- A disc that is a robot's sole when it walks and its wheel when it drives; 400 a year.
- Datum: the floor under the flat disc, on its axis, z up, mm.
- Servo horn: Ø7.2 hub, two arms each 16 long and 1.5 thick, with Ø1 holes 6 from the axis. Its lower face is at z 1.9. It drives with up to 0.14 N m.
- The foot's underside is at z 6.2 and must stay clear in normal running.
- Tyre: O-ring 58 x 3, to roll at Ø66.
- Sole: O-ring 50 x 2, touching the floor at z 0. It must not pull out when the disc turns under load.
- Both rings are replaced by hand.
- A hand on the robot can add 50 N to its weight of 2.5 N.
- Hard indoor floors; storage to 50 °C.

Both rings wear, so they are only stretched into grooves. The rim's groove has 45° flanks and a root of 60.4 mm, which stretches the tyre 4 %. The sole ring is held by a dovetail: its mouth is 1.5 mm wide for a 2 mm cord, and 0.4 mm of cord stands out to grip.

The disc is 62.5 mm across and 5.3 mm thick, ending 0.5 mm under the foot. A hard press closes that gap, and the foot then takes the load.

The horn lies in a pocket in the sole. At 0.14 N m its arm tips, 32 mm apart, press with 4.4 N each. The hub's bore is reamed to 7.1 mm for a tight fit. Since the floor pushes the disc up off the horn, two 1.4 mm screws from above tie them together, countersunk to stay clear of the foot.

I print it in PETG, plain face down, so pocket and dovetail lie on top.

CAD program (build123d, mm):

```python
"""Wheel."""

import math
from build123d import *

PLAY = 0.2
LEAD_IN = 0.4  # chamfer at the mouths of seats, pockets and screw holes
FOOT_LOW = -11
FOOT_GAP = 0.5  # the foot catches the wheel if it rocks
WHEEL_D, SOLE_Z, RIM_Z, WHEEL_TOP = 62.5, 0.4, 0.7, 5.7
TYRE_CORD = 3
TYRE_SEAT = 60
RING_CORD = 2
RING_SEAT = 52
RING_MOUTH, RING_FLANK = 1.5, 24  # dovetail groove: its lips close 0.6 beyond the sole ring's middle
BED_IN = 0.1  # the rings flatten on their seats
TYRE_Z = (RIM_Z + WHEEL_TOP) / 2
ANKLE_Z = WHEEL_TOP + FOOT_GAP - FOOT_LOW
SERVO_UP = 6.8
COLLAR_H = 4
SPLINE_H = 3
COLLAR_TOP = SERVO_UP + COLLAR_H
HUB_TOP = COLLAR_TOP + SPLINE_H + 1.2
ARM_T, ARM_ROOT, ARM_TIP, ARM_REACH = 1.5, 5.6, 3.8, 16
ARM_HOLE_X = 6
HUB_BORE = 7.1  # reamed seat of a horn's hub
WHEEL_SERVO_Z = WHEEL_TOP + 2 * PLAY + COLLAR_TOP - ANKLE_Z
ARM_SCREW, ARM_SCREW_SUNK = (1.4, 4, 2.6, 0.6), 0.1  # countersunk in the wheel's top, under the foot
PASS = 1.15
PITCH = 2.54
CUT = Mode.SUBTRACT


def row(ways, pitch=PITCH):
    return GridLocations(pitch, 0, ways, 1)


def horn_plan(arms, hub, grow, plane):
    """A horn's hub and tapered arms; the first arm points along x."""
    tip = ARM_REACH - ARM_TIP / 2
    with BuildSketch(plane) as plan:
        Circle(hub / 2)
        for s in (1, -1)[:arms]:
            corners = [(0, -ARM_ROOT / 2 - grow), (tip, -ARM_TIP / 2 - grow), (tip, ARM_TIP / 2 + grow), (0, ARM_ROOT / 2 + grow)]
            Polygon(*[(s * u, s * v) for u, v in corners], align=None)
            with Locations((s * tip, 0)):
                Circle(ARM_TIP / 2 + grow)
    return plan.sketch


rim, root = WHEEL_D / 2, TYRE_SEAT / 2 + 2 * BED_IN
flat, ring, sunk = TYRE_CORD / 5, (RING_SEAT + RING_CORD) / 2, RING_CORD
lip, knee = RING_MOUTH / 2, sunk - LEAD_IN
bed = lip + (knee - SOLE_Z) * math.tan(math.radians(RING_FLANK))
arm_seat = ANKLE_Z + WHEEL_SERVO_Z - HUB_TOP + ARM_T
with BuildPart() as wheel:
    with BuildSketch(Plane.XZ):
        # A dovetail groove for the sole ring, a V groove for the tyre
        Polygon((HUB_BORE / 2, SOLE_Z), (ring - lip, SOLE_Z), (ring - bed, knee), (ring - bed, sunk), (ring + bed, sunk), (ring + bed, knee),
                (ring + lip, SOLE_Z), (rim - (RIM_Z - SOLE_Z), SOLE_Z), (rim, RIM_Z),
                (rim, TYRE_Z - flat - (rim - root)), (root, TYRE_Z - flat), (root, TYRE_Z + flat), (rim, TYRE_Z + flat + (rim - root)),
                (rim, WHEEL_TOP), (HUB_BORE / 2, WHEEL_TOP), align=None)
    revolve(axis=Axis.Z)
    extrude(horn_plan(2, HUB_BORE, PLAY, Plane.XY.offset(arm_seat)), -arm_seat, mode=CUT)
    chamfer(wheel.faces().filter_by(Axis.Z).sort_by(SortBy.AREA)[-2].inner_wires()[0].edges(), LEAD_IN)
    # Two screws from above draw the horn's arms against their seat, and carry the robot's weight
    with Locations((0, 0, WHEEL_TOP)), row(2, 2 * ARM_HOLE_X):
        CounterSinkHole(ARM_SCREW[0] * PASS / 2, ARM_SCREW[2] / 2 + ARM_SCREW_SUNK, counter_sink_angle=90)

result = wheel.part
```
